- Job: the pivot of a floor turntable. It is fixed to the disc and turns in a bearing in the pit.
- Datum: underside of the bearing, heights upward.
- Bearing: taper roller, 100 bore, 37 wide, at 0 to 37 mm.
- Shaft seal: 150 × 180 × 15, at 48 to 63 mm. The housing ends at 65 mm. Below the bearing it has a closed room, 164 mm across and 80 mm deep.
- Disc: flat seat at 135 mm, 240 mm across, with an 80 mm bore and six 18 mm holes on a 186 mm circle. The plate is 25 mm thick and reached from above.
- Load: 36 kN sideways from gear and braking; allow 60 kN downward. Under 1 rpm.
- The bearing must be greased from above, with the disc in place.
- Dusty pit. 20 a year.

The neighbours set most diameters: 100.02 mm for a light press in the bearing, 150 for the seal lip, and a 79.95 pilot in the disc's 80 bore. A 124 mm shoulder backs the inner ring.

Strength is not the issue. At the flange root, 36 kN × 92 mm on 150 mm diameter gives 10 MPa. C45 turns well and gives the seal a sound running surface.

The top is a 225 × 25 mm flange with six M16 threads, so the bolts go in from above through the disc. A separate flange would need a joint of its own, so I turn it all from one bar.

A 9 mm hole runs right through, drilled from both ends because it is 150 mm long. Its top is threaded M10 × 1 for a nipple. Grease comes out below the bearing and works up through it, but only once the room there is full. That takes 1.7 litres, far too much for a grease gun, so the room must be packed with grease before the bearing goes in.

CAD program (CadQuery, mm):

```python
"""Centre shaft."""

import cadquery as cq

BEARING_PRESS = 0.02
DISC_DEPTH = 190
HUB_PLATE_T = 25
PILOT_PLAY = 0.05
PIVOT_BEARING, PIVOT_SEAL, PIVOT_BEARING_Z = (100, 180, 37), (150, 180, 15), -350  # 30220
PIVOT_HEAD_D, PIVOT_HEAD_T, PIVOT_PCD, PIVOT_PILOT, PIVOT_PILOT_L, PIVOT_SHOULDER = 225, 25, 186, 80, 15, (124, 6)
PIVOT_TOP = -DISC_DEPTH - HUB_PLATE_T - PIVOT_BEARING_Z  # from the bearing's seat to the hub plate

PIVOT_FIT, PIVOT_STEP, GREASE_WAY = PIVOT_BEARING[0] + BEARING_PRESS, PIVOT_BEARING[2] + PIVOT_SHOULDER[1], 9


def cylinder(diameter, bottom, top):
    return cq.Workplane("XY", origin=(0, 0, bottom)).circle(diameter / 2).extrude(top - bottom)


bearing_seat = cylinder(PIVOT_FIT, 0, PIVOT_BEARING[2]).faces("<Z").edges().chamfer(1.5)
shoulder = cylinder(PIVOT_SHOULDER[0], PIVOT_BEARING[2], PIVOT_STEP)
seal_seat = cylinder(PIVOT_SEAL[0], PIVOT_STEP, PIVOT_TOP - PIVOT_HEAD_T).faces("<Z").edges().chamfer(2)
head = cylinder(PIVOT_HEAD_D, PIVOT_TOP - PIVOT_HEAD_T, PIVOT_TOP).edges("%CIRCLE").chamfer(1)
pilot = cylinder(PIVOT_PILOT - PILOT_PLAY, PIVOT_TOP, PIVOT_TOP + PIVOT_PILOT_L).faces(">Z").edges().chamfer(2)

shaft = bearing_seat.union(shoulder).union(seal_seat).union(head).union(pilot)
shaft = shaft.faces(">Z").workplane().polarArray(PIVOT_PCD / 2, 0, 360, 6).hole(16)
shaft = shaft.faces(">Z").workplane().cboreHole(GREASE_WAY, 10, 10)  # M10 x 1 for the grease nipple

result = shaft
```
